This is the driven wheel of a 630 kg chain hoist, with its shaft. Five a year.

- Datum: the chain's plane, z along the shaft.
- Chain: 5 × 15 mm links, 17 mm wide outside, 210 mm of it per turn.
- Load: 6.2 kN and 207 N m; 302 N m when the overload clutch slips.
- Two 25 mm bearings, at z −48 to −33 and 33 to 48. A 30 mm lip seal runs at z −32.5 to −25.5.
- Gear: 24 mm bore, z −106 to −48, shrunk on over an 8 × 7 × 50 key, with a ring to secure it.
- A fixed 6 mm blade in the chain's plane lifts the chain out. It reaches to 25 mm from the axis.
- The wheel turns in a 75 mm bore.
- At the far end, z 50.8 to 53, a limit switch is driven by a 4.85 mm wide tongue, centred by a 7.8 mm pin that reaches in to z 41.

Each pocket carries one flat link and passes one upright one, 30 mm of chain, so 210 mm a turn means seven pockets. Links slide under load, so the surface must be hard and the core tough: 16MnCr5, turned, milled, case-hardened, and ground on its seats.

The rim is 73 mm across. A groove 7 mm wide, down to 48 mm diameter, takes the upright links and clears the blade. The pockets are 26 × 18 mm for links of 25 × 17. Their walls stand upright for 3 mm, just past the link's middle, where they drive; above that they open at 45°, so that links swing in and out freely.

Wheel and shaft are one piece, so no joint lies between the pockets and the gear's seat. Under the key seat 20 mm of the 24 mm shank remain: at clutch slip 302,000 / 1,571 = 192 MPa in torsion. The 30 mm shoulders locate the bearings, and one carries the seal. Ring grooves secure the gear and the far bearing. An 8 mm bore and a 5 mm slot take the switch.

CAD program (build123d, mm):

```python
"""Chain wheel."""

import math
from collections import namedtuple
from build123d import *

Gear = namedtuple("Gear", "module teeth start end helix", defaults=[0])
Clip = namedtuple("Clip", "groove slot thick wide lug ear hole gap", defaults=[0] * 4)
Key = namedtuple("Key", "wide high long sunk hub")
Turned = namedtuple("Turned", "start outside inside", defaults=[()])  # steps along z, each (diameter, where it ends)


def pitch_d(gear):
    return gear.module * gear.teeth / math.cos(math.radians(gear.helix))


def tip_d(gear):
    return pitch_d(gear) + 2 * gear.module


def polar(radius, angle, about=(0, 0)):
    return about[0] + radius * math.cos(math.radians(angle)), about[1] + radius * math.sin(math.radians(angle))


CHAMFER = 0.5
PLAY = 0.04  # comes off a shaft that slides into its bore
GRIP = 0.01  # an m6 pin, or the k5 seat under an inner ring that turns; its standing outer ring slides into H7
PRESS = 0.03  # r6 in an H7 hole
CLIP_24 = Clip(22.9, 1.3, 1.2, 3, 4.4, 4, 2, 4.2)
CLIP_25 = Clip(23.9, 1.3, 1.2, 3, 4.4, 4, 2, 4.2)
KEY_8_LONG = Key(8, 7, 50, 4, 3.3)
LINK_D, LINK_P, LINK_W, POCKETS = 5, 15, 17, 7  # EN 818-7, breaks at five times the load
POCKET_HALF = math.atan2(math.sin(math.pi / POCKETS), (LINK_P - LINK_D) / (LINK_P + LINK_D) + math.cos(math.pi / POCKETS))
FLAT_LINK_R = (LINK_P + LINK_D) / 2 / math.tan(POCKET_HALF)
POCKET, POCKET_FLOOR = (LINK_P + 2 * LINK_D + 1, LINK_W + 1), FLAT_LINK_R - LINK_D / 2
POCKET_WALL = 3  # upright to just above the link's middle, where it drives; from there a 45 degree flank lets the links swing in and out
HELIX = 12
GEAR_3 = Gear(2, 71, -74, -50, HELIX)
GEAR_2 = Gear(1.5, 71, -92, -76, -HELIX)
GEAR_1 = Gear(1.25, 71, -106, -94, HELIX)
CASE_FLOOR = -48
WHEEL_RIM = 73
WHEEL_GROOVE = 48
GUIDE_SLOT = 7
SWITCH_SLOT = (5, 2.5)
OUTPUT_BORE, OUTPUT_HUB = 24, -106  # shrunk on: the fit alone carries 460 N m in mid-tolerance but only about 130 at its loosest, so the key stays; alone it would bear 137 MPa under the load's 207 N m
CHAIN_WHEEL = Turned(OUTPUT_HUB - 5, [(OUTPUT_BORE - PLAY, OUTPUT_HUB - CLIP_24.slot), (CLIP_24.groove, OUTPUT_HUB), (OUTPUT_BORE + PRESS, CASE_FLOOR + 1), (25 + GRIP, -33), (30, -20), (WHEEL_RIM, -GUIDE_SLOT / 2),
                                      (WHEEL_GROOVE, GUIDE_SLOT / 2), (WHEEL_RIM, 20), (30, 33), (25 + GRIP, 48), (CLIP_25.groove, 48 + CLIP_25.slot), (25 - PLAY, 53)], [(0, 37), (8, 53)])
OUTPUT_KEY = (OUTPUT_HUB + CASE_FLOOR) / 2
X = Vector(1, 0, 0)
Z = Vector(0, 0, 1)
HIGH = (Align.CENTER, Align.CENTER, Align.MAX)
CUT = Mode.SUBTRACT


def chamfered(start, steps, side):
    """Corners (radius, z) of turned steps, outside (1) or inside (-1). Edges get a lead-in; circlip grooves and tooth tips stay sharp."""
    points, starts = [], [start, *[end for _, end in steps]]
    for k, (d, end) in enumerate(steps):
        for z, way, other in ((starts[k], 1, k - 1), (end, -1, k + 1)):
            drop = side * (d - steps[other][0]) / 2 if 0 <= other < len(steps) else math.inf
            edge = d and drop > 2.6 * CHAMFER and d not in map(tip_d, (GEAR_1, GEAR_2, GEAR_3))
            points += [(d / 2 - side * CHAMFER, z), (d / 2, z + way * CHAMFER)][::way] if edge else [(d / 2, z)]
    return points


def half_section(shape):
    inside = chamfered(shape.start, shape.inside or [(0, shape.outside[-1][1])], -1)
    with BuildSketch(Plane.XZ) as section:
        Polygon(*chamfered(shape.start, shape.outside, 1), *inside[::-1], align=None)
    return section.sketch


def backlash(gear):
    return 0.06 * gear.module


def lead(gear):
    return math.pi * pitch_d(gear) / math.tan(math.radians(gear.helix))


def toothed_rim(gear):
    """20 degree involute teeth on a thin rim, with a tooth on +x at mid-width."""
    pitch = pitch_d(gear) / 2
    pressure = math.atan(math.tan(math.radians(20)) / math.cos(math.radians(gear.helix)))
    base, root, tip = pitch * math.cos(pressure), pitch - 1.25 * gear.module, tip_d(gear) / 2
    foot = max(base, root)

    def flank(tooth, side, r):
        roll = math.acos(min(base / r, 1))
        half = math.pi / 2 / gear.teeth - backlash(gear) / 2 / pitch + math.tan(pressure) - pressure - math.tan(roll) + roll
        return polar(r, tooth * 360 / gear.teeth + side * math.degrees(half))

    edges = []
    for k in range(gear.teeth):
        edges += [Edge.make_three_point_arc(*[flank(k, side, r) for r in (foot, (foot + tip) / 2, tip)]) for side in (-1, 1)]
        edges += [Edge.make_line(flank(k, side, root), flank(k, side, foot)) for side in (-1, 1) if foot > root]
        edges += [Edge.make_line(flank(k, -1, tip), flank(k, 1, tip)), Edge.make_line(flank(k, 1, root), flank(k + 1, -1, root))]
    outline, width = Pos(0, 0, gear.start) * Wire.combine(edges)[0], gear.end - gear.start
    with BuildPart() as rim:
        if gear.helix:
            helix = Edge.make_helix(abs(lead(gear)), width, pitch, (0, 0, gear.start), lefthand=gear.helix < 0)
            sweep(Rot(0, 0, -180 * width / lead(gear)) * Face(outline), helix, is_frenet=True)
        else:
            extrude(Face(outline), width, dir=Z)
        Hole(pitch - 2 * gear.module, 200)
    return rim.part


def key_seat(key, d, z):
    with BuildSketch(Plane((round(d) / 2 - key.sunk, 0, z), x_dir=Z, z_dir=X)) as seat:
        SlotOverall(key.long, key.wide)
    return seat.sketch


def keyed_bore(key, d):
    with BuildSketch() as bore:
        Circle(d / 2)
        Rectangle(d / 2 + key.hub, key.wide, align=(Align.MIN, Align.CENTER))
    return bore.sketch


def round_piece(shape, gear=None, seats=(), keyway=None):
    """A turned blank with its teeth, its key seats (key, diameter, z) and the keyway of its bore."""
    if gear:
        shape = shape._replace(outside=[(pitch_d(gear) - 2.7 * gear.module if d == tip_d(gear) else d, end) for d, end in shape.outside])
    with BuildPart() as piece:
        revolve(half_section(shape), Axis.Z)
        for key, d, z in seats:
            extrude(key_seat(key, d, z), key.high, mode=CUT)
        if keyway:
            extrude(keyed_bore(keyway, shape.inside[0][0]), 200, both=True, mode=CUT)
        if gear:
            add(toothed_rim(gear))
    return piece.part


floors = [Plane.YZ.rotated((0, 0, k * 360 / POCKETS)).offset(POCKET_FLOOR) for k in range(POCKETS)]
with BuildPart() as wheel:
    add(round_piece(CHAIN_WHEEL, seats=[(KEY_8_LONG, OUTPUT_BORE, OUTPUT_KEY)]))
    with BuildSketch(*floors):
        SlotOverall(*POCKET)
    extrude(amount=LINK_W, mode=CUT)
    with BuildSketch(*[floor.offset(POCKET_WALL) for floor in floors]):
        SlotOverall(*POCKET)
    extrude(amount=LINK_D, taper=-45, mode=CUT)
    with Locations((0, 0, CHAIN_WHEEL.outside[-1][1])):
        Box(LINK_W * 2, *SWITCH_SLOT, align=HIGH, mode=CUT)  # drives the limit switch

result = wheel.part
```
